The overload valve of a hydraulic hand pump needs a moving part that shuts a 1.5 mm hole until the oil reaches 62 MPa. The hole's rim lies at the bottom of a 5 mm wide socket, 6.6 mm deep, in a steel seat. Beyond the seat the housing's bore is 10.5 mm. A spring of 8 mm outside and 5 mm inside diameter presses the part shut with 110 N; its near end sits 10.7 mm from the rim, and its far end, on a set screw, 20 mm further. The part lifts up to 0.8 mm, and the spilled oil must pass it to reach the tank. We need 4,000 a year.

A 60° cone closes on the hole's rim and centres itself there. The tip is cut blunt at 1 mm, so it enters the hole by less than half a millimetre. Behind the cone a 3 mm nose passes down the 5 mm socket with room for the oil.

A 9.5 mm collar, 2 mm thick, carries the spring. In the 10.5 mm bore it keeps the part roughly in line, and the ring around it has an area of 15.7 mm², about nine times that of the hole, so it does not throttle the spill. Its face stays 2 mm clear of the seat, so only the cone closes.

A 4.5 mm stem reaches 9 mm into the spring and keeps it central, well short of the set screw. All surfaces are round about one axis, so the part is turned complete from C45 bar. It works in oil and needs no coating.

CAD program (CadQuery, mm):

```python
"""Poppet."""

from math import radians, tan
import cadquery as cq

CONE = 60
POPPET_D = 9.5
POPPET_SEAT = 12
POPPET_L = 21


def tan_d(angle):
    return tan(radians(angle))


def cone(tip, d):
    """A valve cone from its blunt tip out to d, with z from its apex."""
    return [(size, size / 2 / tan_d(CONE / 2)) for size in (tip, d)]


POPPET_NOSE = [*cone(1, 3), (3, POPPET_SEAT - 2), (POPPET_D, POPPET_SEAT - 2)]
POPPET_STEM = [(POPPET_D, POPPET_SEAT), (4.5, POPPET_SEAT), (4.5, POPPET_L - 0.5), (3.5, POPPET_L)]
profile = [(0, POPPET_NOSE[0][1]), *POPPET_NOSE, *POPPET_STEM, (0, POPPET_L)]

result = (
    cq.Workplane("XZ")
    .polyline([(d / 2, z) for d, z in profile])
    .close()
    .revolve(360, (0, 0, 0), (0, 1, 0))
)
```
